A crawler's rubber track runs round a two-part idler at the rear. This is the half next to the hull, including whatever joins the two. Datum: the belt's centre plane, positive toward the hull.

- Belt: 104 wide, bent to 146 mm inside diameter, with central lugs 36 wide and 15 high.
- Outer half: its face is at -20. A spigot of 52.05 mm diameter reaches from there to -2.5, and must grip yet pull out for belt changes.
- Bearing: 20 x 42 x 12, from 22 to 34, with rubber rings against creep. A 25 mm spacer tube runs along the axle.
- Hull side: the axle's collar begins at 60.

Belt pull on the pair is up to 2 kN. Lugs may arrive off centre. Mud, grit, water, -20 to +50 °C. 50 a year.

Mud and water suggest a plastic that neither rusts nor swells much, so this is acetal, turned from rod. The bearing seat sees only 1,000 N / (42 x 12 mm), or 2 MPa.

The rim is 146 mm across and runs from 20 to 38 mm. That leaves 2 mm beside the lugs, and its inner edge flares 8 mm in height over 4 mm of width to lead a stray lug back.

A 64 mm hub bridges the gap to the outer half, far below the lugs' tips. Its 52 mm socket, 18 mm deep, grips the spigot by 0.05 mm and still lets it be drawn out.

The bearing is pressed in from the hull side. Its seat is 41.92 mm, tight because acetal grows when warm and damp. The shoulder is at 21.6, which leaves 0.4 mm of float so the bearings are not forced apart. A 36 mm bore clears the spacer, and a low boss extends the seat to 40 mm.

The model, in build123d:

```python
"""Idler."""

from math import radians, tan
from build123d import *

LEAD_IN = 0.5
CENTRE_D = 4
TIGHT_IN_ACETAL = 0.08  # warm and damp, the seat grows more than that; the bearing's two O-rings then keep its ring from creeping
FLARE_H, FLARE_W = 8, 4  # leads the lugs in between the rims of wheels and rollers
WHEEL_BEARING = (20, 42, 12, 27)  # 6004-2RS
WHEEL_LIP = 3
IDLER = (740, 175, 146)
SPOOL_W, SPOOL_GAP, SPOOL_HUB_D, RIM_CHAMFER = 76, 40, 64, 2
SPIGOT_D = 52
SPIGOT_L = 18
IDLER_BOSS_D, IDLER_BOSS_H, IDLER_SPAN = 90, 2, 68
SPOOL_FLOAT = 0.4


def stepped(*steps, start=0):
    """The corners (radius, z) of diameters that follow each other, each given as (diameter, length)."""
    corners = []
    for diameter, length in steps:
        corners += [(diameter / 2, start), (diameter / 2, start + length)]
        start += length
    return corners


def half_section(outside, inside=None, centred=False):
    """Half the section of a turned piece, between its outside and its bore, or its axis and a centre hole in its far end."""
    start, end = outside[0][1], outside[-1][1]
    inside = inside or [(0, start), *([(0, end - CENTRE_D / 2 / tan(radians(30))), (CENTRE_D / 2, end)] if centred else [(0, end)])]
    with BuildSketch(Plane.XZ) as section:
        Polygon(*outside, *inside[::-1], align=None)
    return section.sketch


def rims(builder, *circles):
    """The circular edges about Z that are given as (diameter, z)."""
    return [e for e in builder.edges().filter_by(GeomType.CIRCLE) for d, z in circles
            if abs(e.radius - d / 2) < 1e-3 and (e.arc_center - Vector(0, 0, z)).length < 1e-3]


def spool_half(diameter, span, neck, bore, boss=0, bearing=WHEEL_BEARING):
    """One of two discs that straddle the lugs, with its bearing's seat at the end of span; neck and bore lead to the other disc."""
    radius, face, seat, shoulder = diameter / 2, SPOOL_W / 2 + boss, bearing[1] - TIGHT_IN_ACETAL, span / 2 - bearing[2] - SPOOL_FLOAT
    outside = [*neck, (radius - FLARE_H, SPOOL_GAP / 2), (radius, SPOOL_GAP / 2 + FLARE_W), (radius, SPOOL_W / 2)]
    if boss:
        outside += [(IDLER_BOSS_D / 2 + boss, SPOOL_W / 2), (IDLER_BOSS_D / 2, face)]
    with BuildPart() as half:
        revolve(half_section(outside, [*bore, (bore[-1][0], shoulder), *stepped((seat, face - shoulder), start=shoulder)]), Axis.Z)
        chamfer(rims(half, (diameter, SPOOL_W / 2)), RIM_CHAMFER)
        chamfer(rims(half, (seat, face), *[(2 * r, z) for r, z in (neck[0], bore[0])]), LEAD_IN)
    return half.part


diameter = IDLER[2]
span = IDLER_SPAN
boss = IDLER_BOSS_H
bearing = WHEEL_BEARING

socket = stepped((SPIGOT_D, SPIGOT_L), start=-SPOOL_GAP / 2)

result = spool_half(diameter, span, stepped((SPOOL_HUB_D, SPOOL_GAP), start=-SPOOL_GAP / 2), [*socket, (bearing[1] / 2 - WHEEL_LIP, socket[-1][1])], boss, bearing)
```
